- Encloses the right half of a patient lifter's column, and keeps fingers and splashes off the mechanism. A left half meets it at the middle plane.
- Datum: the column's lower pivot, in the middle plane. Places are (rearward, up) in mm.
- Two M5 posts hold it, at (-50, 149) with the end 93 out, and at (-123, 412) with the end 74.7 out. Their ends lean inward by 4 degrees toward the top.
- A stop button at (-92, 310) and a release knob at (-50, 310) stand on the frame, 79.5 out. Their collars are 30 and 24 mm across and 6 mm thick.
- A battery tray, 53.5 to each side, fills the front.
- An actuator needs the back open to 50 out, up to 240.
- The lower pivot passes out through the side: its hub, 35 mm across, ends 104 out, and a spacer of 34 mm goes on from there to the base's leg. A hub cover on the leg, from 112 out, hides the opening round them.
- At the top an arm swings about (-98, 470), under a hood.
- A visor turns on the ends of the arm's shaft, 66.2 to 68.2 out, and covers the gap between shell and arm. Its bolts end 75.4 out. It rests on the shell's rear rim, which lies on a line that rises rearward at 6 degrees from the arm's axis.
- It must come off with the mechanism standing.
- 400 a year; no budget for large mould tools.

A panel 610 mm tall, at 400 a year, can't pay for an injection mould. It is vacuum-formed from ABS with a 2.5 mm wall, and a router cuts the openings.

The sides lean in by about 3 degrees so that the sheet leaves its form. The flat of the shell follows the posts' slope, coming in 0.07 mm for each millimetre of height, so both screws seat squarely in 5.5 mm holes.

The button and knob look out through holes of 34 and 28 mm, which leave 2 mm round their collars. Formed sheet and welded frame vary, and neither control should press on the shell. The collars end about 1 mm proud of it.

The front is cut 0.7 mm clear of the tray, and the back is open to 52 mm from the middle for the actuator. The crown curves round the arm's axis, so the gap under the hood stays small as the arm swings. A notch at the foot lets the shell tilt out and slide off forward. The edge stops 0.3 mm short of the middle plane, so the halves don't fight each other.

The model, in CadQuery:

```python
"""Right shell. From the column's lower pivot, A1, in the middle plane, X runs to the rear, Y up and Z to the left.
It is drawn as a left shell, and mirrored to -Z at the end."""

import math
import cadquery as cq

FORMED_WALL = 2.5
M5_CLEAR = 5.5
A2 = (-98, 470)  # from A1
SHELL_HALF, SHELL_TAPER, SEAM = 106, 0.07, 0.3  # half width at A1, and what it loses a millimetre of height
COLUMN_ROWS = [(-58, -86, 30), (-4, -88, 26), (28, -48, 18), (31, 15, 18), (29, 85, 20), (35, 160, 26), (16, 220, 18), (2, 282, 16), (-9, 345, 16), (-36, 396, 16), (-58, 436, 16), (-62, 492, 18), (-101, 522, 20), (-141, 501, 27), (-155, 458, 32), (-172, 410, 32), (-189, 348, 36), (-198, 275, 38), (-196, 195, 38), (-181, 110, 38), (-152, 35, 36), (-110, -36, 34)]  # its crown curves round A2 under the hood's edge, and keeps fingers out
NECK_ROWS = [(-60, 196, 25), (4, 188, 25), (37, 228, 24), (51, 285, 28), (70, 340, 34), (92, 396, 34), (103, 444, 33), (102, 474, 27), (92, 493, 21), (72, 495, 14), (58, 485, 13), (36, 482, 16), (10, 482, 18), (-55, 480, 18), (-105, 445, 22), (-122, 360, 25), (-110, 262, 25)]  # its top curves round A2
NECK_HALF = 64
SHELL_SCREWS = [(-50, 149), (-123, 412)]
BRACKET_AT = 310
STOP_BUTTON, RELEASE_KNOB = (-92, BRACKET_AT), (-50, BRACKET_AT)
STOP_COLLAR, KNOB_COLLAR, COLLAR_PLAY = 30, 24, 2
BACK_OPENING, BACK_OPENING_TOP, ARM_SLOT = 52, 244, 38
ARM_SLOT_FRONT, ARM_SLOT_RIM = -124, 6  # the rim lies on a ray from A2, and the visor rests on it
VISOR_NOTCH, VISOR_NOTCH_RADIUS, VISOR_NOTCH_TURN = [(-21, -21), (50, -21), (50, 29), (-21, 29)], 9, 10  # about A2, under the hood
HUB_NOTCH = (-20, 26, 12)  # behind the hub cover; it lets a shell tilt out and slide off forward
TRAY_AT = (-137, 435)
TRAY_LEAN = 8
TRAY_HALF = 53.5
TRAY_SPAN = (-27, 442)


def sin(degrees):
    return math.sin(math.radians(degrees))


def cos(degrees):
    return math.cos(math.radians(degrees))


def tan(degrees):
    return math.tan(math.radians(degrees))


def edge_roll(power, steps, aspect):
    """Evenly spaced (height, roll) along a quarter superellipse, both from 0 to 1."""
    fine = [(sin(k / 4) ** (2 / power), 1 - cos(k / 4) ** (2 / power)) for k in range(360)] + [(1, 1)]
    run = [0]
    for a, b in zip(fine, fine[1:]):
        run.append(run[-1] + math.hypot(aspect * (b[0] - a[0]), b[1] - a[1]))
    levels = []
    for s in (run[-1] * k / steps for k in range(steps)):
        i = max(j for j, length in enumerate(run) if length <= s)
        levels.append([a + (b - a) * (s - run[i]) / (run[i + 1] - run[i]) for a, b in zip(fine[i], fine[i + 1])])
    return levels + [(1, 1)]


def pillow(rows, height, power, wall=0.0, taper=0.0, lean=4.5, steps=10):
    """A flat-topped body with a rolled edge on the outline rows (x, y, reach of the roll), less wall all over; it runs on below z = 0.
    The top sinks by taper for each millimetre of y. The sides lean in by lean."""
    foot = [cq.Vector(x, y, 0) for x, y, _ in rows]
    inward = []
    for k in range(len(foot)):
        along = (foot[(k + 1) % len(foot)] - foot[k - 1]).normalized()
        inward.append(cq.Vector(-along.y, along.x, 0))
    levels = edge_roll(power, steps, 2)
    levels = [(-levels[1][0], 0)] + levels
    sections = []
    for (f, g), below, above in zip(levels, levels[:1] + levels, levels[1:] + levels[-1:]):
        ring = []
        for p, n, (_, _, reach) in zip(foot, inward, rows):
            tilt = f * math.pi / 2 if g == 1 else math.atan2(reach * (above[1] - below[1]), height * (above[0] - below[0]))
            q = p + n * (reach * g + lean * f + wall * math.cos(tilt))
            ring.append(cq.Vector(q.x, q.y, f * (height - taper * q.y) - wall * math.sin(tilt)))
        spline = cq.Edge.makeSpline(ring, periodic=True, parameters=list(range(len(ring) + 1)))
        sections.append(cq.Wire.assembleEdges([spline]))
    return cq.Workplane(obj=cq.Solid.makeLoft(sections))


NOTCH_FLOOR = NECK_HALF + 0.5
BUTTON_HOLES = [(STOP_BUTTON, STOP_COLLAR + 2 * COLLAR_PLAY), (RELEASE_KNOB, KNOB_COLLAR + 2 * COLLAR_PLAY)]


def on_tray(down, front=0):
    """A place on the tray, in the column's side view."""
    return (TRAY_AT[0] + down * sin(TRAY_LEAN) - front * cos(TRAY_LEAN), TRAY_AT[1] - down * cos(TRAY_LEAN) - front * sin(TRAY_LEAN))


def shell_drill(d, places):
    """Cylinders square to the flat of the left shell, at places in the side view."""
    flat = cq.Plane(origin=(0, 0, SHELL_HALF), xDir=(1, 0, 0), normal=(0, SHELL_TAPER, 1))
    slope = math.hypot(1, SHELL_TAPER)
    return (
        cq.Workplane(flat)
        .workplane(offset=-8)
        .pushPoints([(x, y * slope) for x, y in places])
        .circle(d / 2)
        .extrude(10)
    )


def column_body(wall=0.0):
    column = pillow(COLUMN_ROWS, SHELL_HALF, 4, wall, SHELL_TAPER, lean=5.5)
    return column.union(pillow(NECK_ROWS, NECK_HALF, 3, wall, lean=3.5))


def shell_trims():
    """What the router takes from the formed shell: (side view, distance from the middle that it is cut to)."""
    top, bottom = TRAY_SPAN[0] - 1, TRAY_SPAN[1] + 8
    rim = [(A2[0] + x, A2[1] + x * tan(ARM_SLOT_RIM)) for x in (180, 228)]
    return [
        ([on_tray(top, -14), on_tray(top, 130), on_tray(bottom, 130), on_tray(bottom, -14)], TRAY_HALF + 0.7),
        ([(-36, -130), (90, -130), (90, BACK_OPENING_TOP), (-36, BACK_OPENING_TOP)], BACK_OPENING),
        ([(ARM_SLOT_FRONT, 455), (54, 455), *rim, (rim[1][0], 550), (ARM_SLOT_FRONT, 550)], ARM_SLOT),
    ]


def hub_notch():
    x, y, radius = HUB_NOTCH
    return (
        cq.Workplane("XY")
        .polyline([(x, y), (x, -108), (48, -108), (48, y)])
        .close()
        .extrude(SHELL_HALF + 10)
        .edges("|Z and <X and >Y")
        .fillet(radius)
    )


def visor_notch():
    return (
        cq.Workplane("XY")
        .polyline(VISOR_NOTCH)
        .close()
        .extrude(SHELL_HALF)
        .edges("|Z")
        .fillet(VISOR_NOTCH_RADIUS)
        .rotate((0, 0, 0), (0, 0, 1), VISOR_NOTCH_TURN)
        .translate((*A2, NOTCH_FLOOR))
    )


def make_left_shell():
    left_half = cq.Workplane("XY", origin=(-50, 200, SEAM)).box(600, 900, 200, centered=(True, True, False))
    shell = column_body().cut(column_body(FORMED_WALL)).intersect(left_half)
    for view, depth in shell_trims():
        shell = shell.cut(cq.Workplane("XY").polyline(view).close().extrude(depth))
    return shell.cut(hub_notch()).cut(visor_notch()).cut(shell_drill(M5_CLEAR, SHELL_SCREWS))


part = make_left_shell()
for at, d in BUTTON_HOLES:
    part = part.cut(shell_drill(d, [at]))

result = part.mirror("XY")
```
